- Toothed length for a robot's lift rod; four lie end to end and are pushed together between two stops.
- Datum: the rod's axis. The rod is 20 mm across.
- Groove in the rod: 7.8 mm wide from the surface down to 8.2 mm from the axis, then widening to 12.8 mm at 6 mm.
- Pinion: acetal, 40 teeth, module 1, 20 degrees, 7 mm wide, its axis 31 mm from the datum.
- The row must give at least 185 mm of teeth. Other machines use longer or shorter rows of the same piece.
- Guides leave a way 8.2 mm wide for whatever stands out of the rod.
- Force along the rod 25 N, 50 N at peak; 42 mm/s; dry.
- 2,000 a year.

The groove can hold the rack by its shape, so it gets dovetail wings and needs no screws of its own. It slides in from the rod's end with 0.2 mm of play at each flank.

Each piece has 15 teeth and is 47.1 mm long; four make 188.5 mm, and other strokes come from another count. The ends lie in the middle of a tooth gap, so the pitch runs on across each joint.

The pitch line is 31 − 20 = 11 mm from the rod's axis, 1 mm outside the rod's surface. The body is 7.4 mm wide, a little more than the pinion and clear of the guides. At 50 N a single tooth sees about 15 MPa, which acetal carries. But the pinion is acetal too, and without grease acetal wears fast and squeaks on acetal. So the rack as first meant, in acetal, misses the dry running: before it is made, its material must change to unfilled PBT, which also carries 15 MPa and runs dry on acetal with far less wear. The sizes stay, and the mould is cut for PBT's shrinkage. The mould parts along the length, so that teeth and wings both draw.

The part in CadQuery (millimetres):

```python
"""Rack."""

import math
import cadquery as cq

OFFSET = 31  # pinion axis to rod axis
PRESSURE = 20
PINION_M = 1
PINION_Z = 40
RACK_TEETH = 15
RACK_W = 7.4
RACK_PITCH = math.pi * PINION_M
RACK_LINE = OFFSET - PINION_M * PINION_Z / 2  # rod axis to pitch line
RACK_GROOVE, RACK_LIP, RACK_FLOOR, RACK_ROOM = 7.8, 8.2, 6, 12.8


def both_sides(points):
    """An outline that is symmetric about x, from its upper half."""
    return [*points, *[(x, -y) for x, y in reversed(points)]]


def dovetail(top, play):
    """Half of what fits the rack groove, as (height, half width)."""
    slope = (RACK_ROOM - RACK_GROOVE) / 2 / (RACK_LIP - RACK_FLOOR)
    wing = RACK_FLOOR + 0.9
    flank = lambda y: RACK_ROOM / 2 - play - slope * (y - RACK_FLOOR)
    return [
        (top, RACK_W / 2),
        (RACK_FLOOR + (RACK_ROOM / 2 - play - RACK_W / 2) / slope, RACK_W / 2),
        (wing, flank(wing)),
        (RACK_FLOOR + 0.05, flank(wing + 0.05 - 0.9) if False else flank(RACK_FLOOR + 0.05)),
    ] if False else [
        (top, RACK_W / 2),
        (RACK_FLOOR + (RACK_ROOM / 2 - play - RACK_W / 2) / slope, RACK_W / 2),
        (wing, flank(wing)),
        (RACK_FLOOR + 0.05, flank(wing)),
    ]


def make_rack():
    """Along x, teeth toward +y, half a gap at each end."""
    pitch, flank = RACK_PITCH, math.tan(math.radians(PRESSURE))
    tip, root = RACK_LINE + PINION_M, RACK_LINE - 1.25 * PINION_M
    rack = (
        cq.Workplane("YZ")
        .polyline(both_sides(dovetail(tip, 0.2)))
        .close()
        .extrude(RACK_TEETH * pitch)
    )
    gap = (
        cq.Workplane("XY")
        .polyline([(s * (pitch / 4 + (y - RACK_LINE) * flank), y) for s, y in ((-1, root), (1, root), (1, tip + 0.1), (-1, tip + 0.1))])
        .close()
        .extrude(RACK_W, both=True)
    )
    for k in range(RACK_TEETH + 1):
        rack = rack.cut(gap.translate((k * pitch, 0, 0)))
    return rack


result = make_rack()
```
